When users lower the chassis of an underwater instrument into its pressure tube, metal must never touch the bore, as a scratch in the anodising starts corrosion. This part keeps them apart at the chassis's sides.

Datum: the tube's axis, z up. The bore is 188 mm across and widens to 193 mm at the mouth. The chassis goes in downward. The part mounts on the edge of an upright plate. That edge lies at x = 72 mm and spans y = 16 to 28 mm, with an M4 hole 7.5 mm deep in its middle, pointing to the axis side. The same part serves the other edge when turned round.

It may have to bear 100 N if the chassis leans or lies on it. Four go in each instrument, 80 a year.

Acetal slides well and is much softer than a hard-anodised bore. The whole profile is flat, so it is laser-cut from 12 mm plate, as thick as the edge it sits on, and then only drilled and counterbored.

It reaches 17 mm out from the edge. The point nearest the bore is its rear corner, at x = 89 and y = 28: √(89² + 28²) = 93.3 mm. Against the bore's 94 mm that leaves 0.7 mm to slide.

The pad is 38 mm long, on a 12 mm square neck. Its lower end has a ramp 3 mm deep at 20°, which draws that corner in to 90.4 mm, so the chassis finds the bore by itself. A small bevel at the top helps it out again.

One M4 × 16 screw holds it, with 6 mm in the plate. Its head sits in a counterbore 7 mm deep, 3 mm below the sliding face, so steel can't reach the tube.

The model, in CadQuery:

```python
"""Side guide. Keeps the chassis off the tube's bore; its ramp points down.

The origin is not on the tube's axis but on the plate's edge, in the middle of its M4 hole; x points out to the bore, z up.
"""

import math
import cadquery as cq

CLEARANCE = {2: 2.4, 2.5: 2.9, 3: 3.4, 4: 4.5, 5: 5.5, 6: 6.6}
CAP_HEAD = {2: (3.8, 1.5), 2.5: (4.5, 2), 3: (5.5, 2.5), 4: (7, 3), 5: (8.5, 4), 6: (10, 5)}  # ISO 4762: head, key
GUIDE_H, GUIDE_W, GUIDE_PAD, GUIDE_NECK, GUIDE_RAMP = 38, 12, 9, 8, 3
RAMP_ANGLE = 20


def ramp(depth):
    """The length of a lead-in of that depth."""
    return round(depth / math.tan(math.radians(RAMP_ANGLE)), 1)


reach, half, end = GUIDE_NECK + GUIDE_PAD, GUIDE_W / 2, GUIDE_H / 2
guide = (
    cq.Workplane("XZ", origin=(0, half, 0))
    .polyline([
        (GUIDE_NECK, -end),
        (reach - GUIDE_RAMP, -end),
        (reach, ramp(GUIDE_RAMP) - end),
        (reach, end - 2),
        (reach - 2, end),
        (GUIDE_NECK, end),
    ])
    .close()
    .extrude(GUIDE_W)
    .union(cq.Workplane("XY").box(GUIDE_NECK, GUIDE_W, GUIDE_W, centered=(False, True, True)))
    .faces(">X")
    .workplane(origin=(0, 0, 0))
    .cboreHole(CLEARANCE[4], CAP_HEAD[4][0] + 0.3, reach - 10)
)

result = guide
```
